To wrap a 25 mm wide toothed belt round its drive pulley, a robot's lift needs a roller at each side of that pulley, running on the smooth back of the belt. It turns on two 6002 bearings (32 mm outside, 9 mm wide) on a 15 mm axle, at about 1,000 rpm. The pulley's axis is 52.4 mm away and its flanges have a radius of 30.3 mm. The belt's steel cords must not be bent backward round less than 42 mm diameter. At a peak tension of 1,000 N the belt turns through 89 degrees, which loads the roller with 1,400 N. 400 a year.

Two neighbours leave almost no choice of diameter. The cords ask for at least 42 mm; the pulley's flanges allow 2 x (52.4 - 30.3) = 44 mm. The roller is 42 mm, which clears the flanges by about 1 mm.

It is 30 mm wide, 2.5 mm more than the belt at each side, and has no flanges of its own: the pulley's guide the belt.

A bearing seat of 31.99 mm is bored 9 mm deep from each end, so the outer rings press in and end flush. Between them a 28 mm bore leaves shoulders 2 mm high as stops. The wall over the bearings is 5 mm.

It is turned from C45 bar. All outer edges have a 0.5 mm chamfer, so they do not cut the belt's back.

CAD program (FreeCAD, mm):

```python
"""Roller."""

import FreeCAD as App
import Part
from FreeCAD import Vector

LEAD_IN, SEAT_SHOULDER = 0.5, 2
B6002 = {"outside": 32, "width": 9}
SLIP = 0.01
ROLLER_W = 30
ROLLER_D = 42  # the least for the back of a 5M belt with high-flex steel cords


def disc(d, z0, z1):
    return Part.makeCylinder(d / 2, z1 - z0, Vector(0, 0, z0))


def pilot_bore(d, top, depth):
    """A bore with a lead-in at its upper mouth."""
    bore = disc(d, top - depth, top - LEAD_IN)
    mouth = Part.makeCone(d / 2, d / 2 + LEAD_IN, LEAD_IN, Vector(0, 0, top - LEAD_IN))
    return bore.fuse(mouth)


def bearing_seats(bearing, width):
    """A seat with a lead-in at each end of a wheel, and a shoulder between them."""
    bore = disc(bearing["outside"] - 2 * SEAT_SHOULDER, -width / 2, width / 2)
    seat = pilot_bore(bearing["outside"] - SLIP, width / 2, bearing["width"])
    return [bore, seat, seat.rotated(Vector(0, 0, 0), Vector(1, 0, 0), 180)]


roller = disc(ROLLER_D, -ROLLER_W / 2, ROLLER_W / 2)
roller = roller.makeChamfer(LEAD_IN, [e for e in roller.Edges if isinstance(e.Curve, Part.Circle)])
for tool in bearing_seats(B6002, ROLLER_W):
    roller = roller.cut(tool)

result = roller.removeSplitter()
Part.show(result)
```
